A fuse carrier hangs and swings in this bracket on a pole. A lineman lifts it out by hookstick when it is open, but it must stay in when closed.

Take forward from the insulator's axis and up from the clamp's centre.

- Seat: a flat face 48.7 mm forward, with 8 mm threaded legs 36 mm either side and 16 mm washers.
- Trunnions: 13 mm in diameter and 56 mm over their ends, with their axis 84 mm forward and 6 mm down. The carrier between them is 41.2 mm wide.
- Each trunnion has a flat, 9.5 mm across. Only near the open stop does it line up with a way out that rises forward at 70°.
- The carrier's lifting eye sweeps a 50 mm radius about the trunnions.
- Loads: a 150 N pull, and 290 N mean at the end of a fall, forward and 21° down.
- Stay below 50 mm up; an earthed clamp is above.
- Weather: rain, -40 to +45 °C. 20,000 a year.

Each cheek has an open hook, so the carrier needs no loose pin. The throat is 11.5 mm wide. A 13 mm trunnion can't pass it until its flat lines up and presents 9.5 mm. The throat rises at 70°, and the fall pushes 21° downward, almost square to it. That presses the trunnions against the hooks and doesn't drive them out. The pocket is 13.5 mm, for free swinging.

The cheeks are 41.9 mm apart inside, which leaves the carrier 0.35 mm each side. Outside they measure 48 mm. The bends to the feet end 27.5 mm from the centre, and the washers begin at 28 mm.

A roof ties the cheeks together. Its underside is 51 mm above the trunnions, 1 mm over the eye's sweep, and its top stays at 48 mm.

Cheeks, feet and roof are one stamping in 3.04 mm S235, so the two hooks line up without welding. Hot-dip zinc, 70 µm, protects it outdoors.

CAD program (FreeCAD, mm):

```python
"""Hinge."""

import FreeCAD as App
import Part
from FreeCAD import Vector
from math import cos, radians, sin, sqrt, tan

PLATE, PLATE_R = 3.04, 3.5
M8_HOLE = 9
BOW_R = 36
SADDLE_X = 45
SADDLE_W = 92
STRAP_X = SADDLE_X + PLATE
PIVOT = Vector(84, 0, -6)
LOWER_LEAF = 0.61
HINGE_X = STRAP_X + LOWER_LEAF
HINGE_W, HINGE_TOP, HOOK_R = 48, 48, 21
ROOF_X, ROOF_NOTCH_R, BELLY_X, BEAK = (62, 124), 7, 68, Vector(118, 0, 35)
HINGE_BACK_Z, HOOK_TOP, THROAT_L = (-20, 27), 9.5, 33
THROAT_ANGLE, THROAT_W, TRUNNION_PLAY = 70, 11.5, 0.25
TRUNNION_D = 13


def polar(length, angle):
    return Vector(length * cos(radians(angle)), 0, length * sin(radians(angle)))


def rounded(points, radii):
    """Edges of a polyline with one radius for each inner corner; 0 keeps the corner sharp."""
    edges, start = [], points[0]
    for before, corner, after, radius in zip(points, points[1:], points[2:], radii):
        a, b = (before - corner).normalize(), (after - corner).normalize()
        angle = a.getAngle(b) / 2
        first = corner + a * (radius / tan(angle))
        last = corner + b * (radius / tan(angle))
        if start.distanceToPoint(first) > 1e-6:
            edges.append(Part.LineSegment(start, first).toShape())
        if radius:
            middle = corner + (a + b).normalize() * (radius / sin(angle) - radius)
            edges.append(Part.Arc(first, middle, last).toShape())
        start = last
    if start.distanceToPoint(points[-1]) > 1e-6:
        edges.append(Part.LineSegment(start, points[-1]).toShape())
    return edges


half, eave = HINGE_W / 2, HINGE_TOP - PLATE - PLATE_R
back = HINGE_X + PLATE + PLATE_R + 0.5
pocket_r = TRUNNION_D / 2 + TRUNNION_PLAY
ramp = PIVOT + polar(pocket_r, THROAT_ANGLE + 90)
lip = ramp + polar(THROAT_W, THROAT_ANGLE - 90)
front, bottom = PIVOT.x + HOOK_R, PIVOT.z - HOOK_R

# Cheek with the hook; the throat's front wall meets the trunnion pocket at the mouth
reach = THROAT_W - pocket_r
mouth = lip + polar(sqrt(pocket_r**2 - reach**2), THROAT_ANGLE)
edges = rounded([Vector(back, 0, HINGE_BACK_Z[0]), Vector(BELLY_X, 0, bottom), Vector(front, 0, bottom),
                 Vector(front, 0, HOOK_TOP),
                 lip + polar((HOOK_TOP - lip.z) / sin(radians(THROAT_ANGLE)), THROAT_ANGLE), mouth],
                [35, HOOK_R, 6, 5])
edges.append(Part.Arc(mouth, PIVOT + polar(pocket_r, THROAT_ANGLE + 180), ramp).toShape())
edges += rounded([ramp, ramp + polar(THROAT_L, THROAT_ANGLE), BEAK, Vector(ROOF_X[1], 0, eave),
                  Vector(ROOF_X[0], 0, eave), Vector(back, 0, HINGE_BACK_Z[1]), Vector(back, 0, HINGE_BACK_Z[0])],
                 [12, 12, 0, 0, 0])
cheek = Part.Face(Part.Wire(edges)).extrude(Vector(0, PLATE, 0))
cheek.translate(Vector(0, -half, 0))

# Leaf, bent outwards from the cheek
z = HINGE_BACK_Z[0]
points = [Vector(back, PLATE - half, z), Vector(HINGE_X, PLATE - half, z), Vector(HINGE_X, -SADDLE_W / 2, z),
          Vector(HINGE_X + PLATE, -SADDLE_W / 2, z), Vector(HINGE_X + PLATE, -half, z), Vector(back, -half, z)]
edges = rounded(points + points[:1], [PLATE_R + PLATE, 0, 0, PLATE_R, 0])
leaf = Part.Face(Part.Wire(edges)).extrude(Vector(0, 0, HINGE_BACK_Z[1] - HINGE_BACK_Z[0]))
corners = [e for e in leaf.Edges
           if e.CenterOfMass.y < -SADDLE_W / 2 + 0.01 and e.BoundBox.XLength > PLATE / 2]
leaf = leaf.makeFillet(10, corners)
leaf = leaf.cut(Part.makeCylinder(M8_HOLE / 2, PLATE + 2, Vector(HINGE_X - 1, -BOW_R, 0), Vector(1, 0, 0)))

side = cheek.fuse(leaf)

# Roof with its two bends
x, inner = ROOF_X[0], half - PLATE
points = [Vector(x, half, eave), Vector(x, half, HINGE_TOP), Vector(x, -half, HINGE_TOP), Vector(x, -half, eave),
          Vector(x, -inner, eave), Vector(x, -inner, HINGE_TOP - PLATE), Vector(x, inner, HINGE_TOP - PLATE),
          Vector(x, inner, eave)]
edges = rounded(points + points[:1], [PLATE_R + PLATE, PLATE_R + PLATE, 0, 0, PLATE_R, PLATE_R, 0])
roof = Part.Face(Part.Wire(edges)).extrude(Vector(ROOF_X[1] - ROOF_X[0], 0, 0))
roof = roof.cut(Part.makeCylinder(ROOF_NOTCH_R, PLATE + 2, Vector(ROOF_X[1], 0, HINGE_TOP - PLATE - 1)))

hinge = side.multiFuse([side.mirror(Vector(0, 0, 0), Vector(0, 1, 0)), roof]).removeSplitter()

result = hinge
Part.show(result)
```
